- Joins the left hip drive of a walking exoskeleton to the slide that sets hip width.
- Datum: hip axis; x forward, z up, y outward from the frame's middle plane.
- Drive: flat face at y 205. M6 threads at (x, z) = (−64.7, −21.0), (−98.9, −32.1), (−80.1, 26.5), (−114.4, 15.4); 5 mm dowels at (−81.8, −26.6) and (−97.2, 21.0).
- Slide: a bar 20 mm wide, x −136 to −116, and 44 mm high, centred on z −22. Its end face lies at y 195, with M8 threads at x −126, z −34 and −10.
- The wearer's hip lies against the inner side, so nothing may stand out there.
- Torque through the joint: 104 N m about the hip axis.
- 100 a year, for indoor use.

Two M8 screws only 24 mm apart would each see 104 / 0.024 = 4.3 kN in shear. A recess 2 mm deep and 20.1 mm wide therefore takes the slide's end, and its flanks carry the torque. On the drive's side two reamed dowel holes do the same.

The plate is 12 mm thick, from y 193 to 205. That sinks the M6 heads 6.2 mm, flush on the wearer's side, with 5.8 mm left under them. The M8 screws come from the other face with countersunk heads, so the drive can lie flat.

It is milled from 7075-T6, as it has features on both faces. The outline is a leaning four-sided plate with 8 and 12 mm corners, drawn just round the two screw patterns.

The model, in FreeCAD:

```python
"""Left hip bracket."""

import math
import FreeCAD as App
import Part
from FreeCAD import Vector

Y = Vector(0, 1, 0)
CLEAR = {2.5: 2.9, 3: 3.4, 4: 4.5, 5: 5.5, 6: 6.6, 8: 9}
LEAD_IN = 0.4
LEG_Y = 235
TORSO_LEAN = 3
HIP_LEAN = 15
MOUNT_PAD_Y = 30
MOUNT_SCREWS, MOUNT_DOWELS = [(68, 0), (104, 0), (68, 50), (104, 50)], [(86, 0), (86, 50)]
BEAM_Z = -22
SLIDE_X = (-136, -116)
SLIDE_H = 44
SLIDE_SINK = 2
SLIDE_SCREW_Z = 12
BRACKET_T, BRACKET_SINK = 12, 6.2
BRACKET_OUTLINE = [(-52, -28, 8), (-146, -58, 12), (-168, 12, 12), (-74, 39, 8)]


def outline(y, corners):
    """A face at y through corners (x, z, radius)."""
    points = [Vector(x, y, z) for x, z, r in corners]
    runs = []
    for k, (corner, p) in enumerate(zip(corners, points)):
        a = (points[k - 1] - p).normalize()
        b = (points[(k + 1) % len(points)] - p).normalize()
        r, half = corner[2], a.getAngle(b) / 2
        middle = (a + b).normalize()
        runs.append([p + a * (r / math.tan(half)), p + middle * (r / math.sin(half) - r), p + b * (r / math.tan(half))])
    edges = []
    for run, following in zip(runs, runs[1:] + runs[:1]):
        edges.append(Part.Arc(*run).toShape())
        edges.append(Part.makeLine(run[-1], following[0]))
    return Part.Face(Part.Wire(edges))


def rect(y, x0, x1, z0, z1, r):
    return outline(y, [(x0, z0, r), (x1, z0, r), (x1, z1, r), (x0, z1, r)])


def holes(points, way, *steps, mouth=0):
    """Tools for holes of steps (diameter, depth), with a chamfer or countersink of that depth at the mouth."""
    tools = []
    for p in points:
        tools += [Part.makeCylinder(d / 2, depth, p, way) for d, depth in steps]
        if mouth:
            r = steps[0][0] / 2
            tools.append(Part.makeCone(r + mouth, r, mouth, p, way))
    return tools


def countersunk(points, way, d, depth):
    return holes(points, way, (CLEAR[d], depth), mouth=(2.24 * d - CLEAR[d]) / 2)  # ISO 10642 head


def on_y(y, points):
    return [Vector(x, y, z) for x, z in points]


BRACKET_Y = LEG_Y - MOUNT_PAD_Y - BRACKET_T
HIP_DRIVE = App.Rotation(Vector(0, 1, 0), -HIP_LEAN - TORSO_LEAN) * App.Rotation(Vector(0, 0, 1), 180)


def from_drive(points):
    """Points of the hip drive's side, as the torso sees them."""
    return [(p.x, p.z) for p in (HIP_DRIVE.multVec(Vector(x, 0, z)) for x, z in points)]


SLIDE_SCREWS = [(sum(SLIDE_X) / 2, BEAM_Z + z) for z in (-SLIDE_SCREW_Z, SLIDE_SCREW_Z)]


def make_left_hip_bracket():
    outer = BRACKET_Y + BRACKET_T
    bracket = outline(BRACKET_Y, BRACKET_OUTLINE).extrude(Y * BRACKET_T)
    slide = rect(BRACKET_Y, SLIDE_X[0] - 0.05, SLIDE_X[1] + 0.05, BEAM_Z - SLIDE_H / 2 - 4, BEAM_Z + SLIDE_H / 2 + 4, 3.5)
    bracket = bracket.cut(slide.extrude(Y * SLIDE_SINK))
    tools = holes(on_y(BRACKET_Y, from_drive(MOUNT_SCREWS)), Y, (11, BRACKET_SINK), (CLEAR[6], BRACKET_T))
    tools += holes(on_y(outer, from_drive(MOUNT_DOWELS)), -Y, (5.02, BRACKET_T), mouth=LEAD_IN)
    tools += countersunk(on_y(outer, SLIDE_SCREWS), -Y, 8, BRACKET_T)
    for tool in tools:
        bracket = bracket.cut(tool)
    return bracket.removeSplitter()


result = make_left_hip_bracket()
Part.show(result)
```
